A truck's left front wheel runs close to people's feet and rack posts. It needs a side guard, which also carries a small laser scanner that watches the floor ahead.

In mm, x forward from the steering axis, y to the left of the centreline, z up from the floor:

- The wheel is 285 in diameter, with its axle at x 1,275, z 142.5, and its tyre reaches out to y 630. Its fender sits on top of the lid. The leg's outer face is y 625, and the leg ends at x 1,410.
- A flat lid, underside at z 250, is welded on top.
- A side skirt ends at x 932.
- Scanner: 60 deep, its back on the guard's inner side face, held by M4 screws at x 1,316 and 1,356, z 133. Its window lies below z 88 and must see out.
- Its lead enters from the skirt through a 26 grommet at y 660, z 205.
- 300 a year.

The guard is a band of sheet folded round the wheel: front, slanted nose corner, side and rear. I take 3 mm S235, laser-cut and bent; the welded lid stiffens its upper edge.

The scanner fixes how far out it stands. With 60 mm of scanner between side face and tyre, the inner face at y 707 leaves 17 mm, so the outside is at y 710. Round the scanner and at the front, the lower edge stops at z 90. That is just above the scanner's window, so the sheet leaves its view ahead and to the side free.

The front face is at x 1,430, ahead of the leg's end. The nose corner is cut off over 50 x 55 mm, so that it slides along a post and doesn't hook on it. At the rear, the band leaves 2 mm to the skirt and to the leg.

Feet set the lower edge beside the wheel. A shoe's toe is about 70 mm high, so it would pass under an edge at z 90 and meet the tyre 80 mm further in. The side therefore reaches down to z 20 from the rear to x 1,290, and the rear face goes down with it, for a foot that comes from behind. The deep part's front corner is sloped off, so that it doesn't dig into a shoe, and it ends at x 1,300, 16 mm behind the scanner's first screw. Ahead of that the scanner needs the opening. A toe can still reach the tyre there, so the scanner's field has to stop the truck for a foot.

CAD program (build123d, mm):

```python
"""Left wheel guard."""

import math
from build123d import *

CLEAR = {3: 3.4, 4: 4.5, 5: 5.5, 6: 6.6, 8: 9, 10: 11, 12: 13.5, 14: 16, 20: 22}
Z = Vector(0, 0, 1)


def grid(us, vs):
    return [(u, v) for u in us for v in vs]


def both(y):
    return (-y, y)


def moved(points, by):
    return [(u + by[0], v + by[1]) for u, v in points]


BASE_TOP = 250
RAIL_W = 50
LEG_Y = 455
LEG_BOX_W = 120
LEG_OUT = LEG_Y + RAIL_W + LEG_BOX_W
AXLE_PLATE_T = 20
AXLE_Y = LEG_Y + RAIL_W + AXLE_PLATE_T
GUARD_X, GUARD_Y, GUARD_LOW, GUARD_T = (934, 1430), 710, 90, 3
TOE_X, TOE_LOW = 1290, 20  # up to here the side keeps a shoe's toe from the tyre; ahead of it the scanner looks out
GUARD_LEAD = (660, 205)
GROMMET_D = 26
NOSE_SCANNER, NOSE_SCANNER_HOLES = (1336, 88), grid(both(20), [45])


def trace(points, closed=False):
    """Lines through the corners (u, v), rounded where a corner is (u, v, radius)."""
    runs = []
    for k, point in enumerate(points):
        here = Vector(*point[:2])
        if len(point) < 3 or not point[2]:
            runs.append([here])
            continue
        a, b = ((Vector(*points[(k + step) % len(points)][:2]) - here).normalized() for step in (-1, 1))
        half = math.radians(a.get_angle(b)) / 2
        reach = point[2] / math.tan(half)
        runs.append([here + a * reach, here + (a + b).normalized() * (point[2] / math.sin(half) - point[2]), here + b * reach])
    edges = []
    for run, after in zip(runs, runs[1:] + runs[:closed]):
        if len(run) == 3:
            edges.append(Edge.make_three_point_arc(*run))
        if (after[0] - run[-1]).length > 1e-6:
            edges.append(Edge.make_line(run[-1], after[0]))
    return Wire(edges)


def outline(*points):
    area = sum(a[0] * b[1] - a[1] * b[0] for a, b in zip(points, points[1:] + points[:1]))
    return Face(trace(points if area > 0 else points[::-1], closed=True))


def beside(points, distance, closed=False):
    """The same run of corners, so far to its left."""
    out = []
    for k, point in enumerate(points):
        here = Vector(*point[:2])
        before = (here - Vector(*points[k - 1][:2])).normalized() if k or closed else None
        after = (Vector(*points[(k + 1) % len(points)][:2]) - here).normalized() if k < len(points) - 1 or closed else before
        before = after if before is None else before
        there = here + Z.cross(before + after) * (distance / (1 + before.dot(after)))
        radius = point[2] - distance * math.copysign(1, before.cross(after).Z) if len(point) > 2 and point[2] else 0
        out.append((there.X, there.Y, radius))
    return out


def strip(points, t):
    """The section of a sheet that lies to the left of a run of corners."""
    return outline(*points, *beside(points, t)[::-1])


def folded(t, r, *points):
    """The same, with the inner radius r at every bend."""
    left = [(b[0] - a[0]) * (c[1] - b[1]) > (b[1] - a[1]) * (c[0] - b[0]) for a, b, c in zip(points, points[1:], points[2:])]
    return strip([points[0], *((*p, r + t * turn) for p, turn in zip(points[1:], left)), points[-1]], t)


def holes(points, d, plane=Plane.XY):
    with Locations(*(plane.location * Pos(*p) for p in points)):
        Hole(d / 2)


def posts(points, d, z0, z1, plane=Plane.XY, mode=Mode.ADD):
    with Locations(*(plane.location * Pos(*p, (z0 + z1) / 2) for p in points)):
        Cylinder(d / 2, abs(z1 - z0), mode=mode)


def pockets(points, d, z0, z1, plane=Plane.XY):
    posts(points, d, z0, z1, plane, Mode.SUBTRACT)


def slab(face, z0, z1, plane=Plane.XY, mode=Mode.ADD):
    extrude(plane.offset(z0) * face, z1 - z0, dir=plane.z_dir, mode=mode)


def cut(face, z0, z1, plane=Plane.XY):
    slab(face, z0, z1, plane, Mode.SUBTRACT)


def shape(part):
    return part.part.solid()


GUARD_PLAN = [(GUARD_X[1], AXLE_Y + 3), (GUARD_X[1], 655), (1380, GUARD_Y), (GUARD_X[0], GUARD_Y), (GUARD_X[0], LEG_OUT + 2)]

with BuildPart() as part:
    slab(folded(GUARD_T, 4, *GUARD_PLAN), TOE_LOW, BASE_TOP)
    cut(outline((TOE_X - 5, TOE_LOW - 5), (TOE_X + 10, TOE_LOW + 10, 15), (TOE_X + 10, GUARD_LOW, 10), (GUARD_X[1] + 5, GUARD_LOW), (GUARD_X[1] + 5, TOE_LOW - 5)), -GUARD_Y, -AXLE_Y, Plane.XZ)  # the scanner's opening
    holes(moved(NOSE_SCANNER_HOLES, NOSE_SCANNER), CLEAR[4], Plane.XZ.offset(-GUARD_Y))
    pockets([GUARD_LEAD], GROMMET_D, GUARD_X[0], GUARD_X[0] + GUARD_T, Plane.YZ)

result = shape(part)
```
